- Upright cross plate that closes one end of a mobile robot's welded chassis box. 240 a year.
- Datum: middle of its lower edge, on top of an 8 mm base plate. A 5 mm plate lies on it, 156 mm up.
- Two upright plates, 6 mm thick, meet its inner face at x = ±165. Two ribs meet its outer face at x = ±110.
- It carries about 800 N down from the upper plate.
- Up to five cables, 6 mm at most, cross it within 40 mm of the middle, 45 to 95 mm up.
- A sheet-metal floor hangs on its outer face by two M5 screws at x = ±140, 139 mm up.
- All plates must hold their places for welding without a fixture for each.

The load is small. With a cable opening 170 mm wide, 166 mm of width remains, and 800 N over 166 × 6 mm is under 1 MPa. The thickness comes from the screws instead: 6 mm of S235 gives M5 more than its own diameter of thread, so no nuts are needed.

The plate is laser-cut, 336 mm wide, which covers both uprights at x = ±165 and leaves their outer faces flush with its ends. Two tabs of 24 mm at the bottom and two at the top plug into slots in the plates. They end 1 mm short of the far face, which leaves a recess for weld and nothing standing proud.

The opening is 76 mm high, from 28 to 104 mm up, with 12 mm corners. It stays between the ribs and gives the cables room on all sides.

The part in FreeCAD (millimetres):

```python
"""Bulkhead."""

import FreeCAD as App
import Part
from FreeCAD import Vector

SIDES = (1, -1)
BAND_Z = 206
BASE_Z, BASE_T, MID_T, WEB_T = 42, 8, 5, 6
FLOOR_Z = BASE_Z + BASE_T
CORE_X = 168
TENON_W, TENON_SHORT, TENON_BULKHEAD = 24, 1, (-140, 140)  # the plates plug together before they are welded
SLOT_FLOOR_SCREW = (140, 189)


def drill(shape, places, d, depth):
    return shape.cut([Part.makeCylinder(d / 2, depth, p, Vector(0, 0, -1)) for p in places])


def tenons(along, foot, plate, way=-1):
    """Tabs on an edge of the bulkhead; they end just short of the far side of the plate that they plug into."""
    high = plate - TENON_SHORT
    low = min(foot, foot + way * high)
    return [Part.makeBox(TENON_W, high, WEB_T, Vector(x - TENON_W / 2, low, -WEB_T / 2)) for x in along]


plate = Part.makeBox(2 * CORE_X, BAND_Z - FLOOR_Z, WEB_T, Vector(-CORE_X, 0, -WEB_T / 2))
plate = plate.multiFuse(
    tenons(TENON_BULKHEAD, 0, BASE_T)
    + tenons(TENON_BULKHEAD, BAND_Z - FLOOR_Z, MID_T, 1)
).removeSplitter()

window = Part.makeBox(170, 76, WEB_T, Vector(-170 / 2, 66 - 76 / 2, -WEB_T / 2))
window = window.makeFillet(12, [e for e in window.Edges if abs(e.BoundBox.ZLength - WEB_T) < 0.01])
plate = plate.cut(window)

plate = drill(plate, [Vector(s * SLOT_FLOOR_SCREW[0], SLOT_FLOOR_SCREW[1] - FLOOR_Z, WEB_T / 2) for s in SIDES], 5, WEB_T)

result = plate
Part.show(result)
```
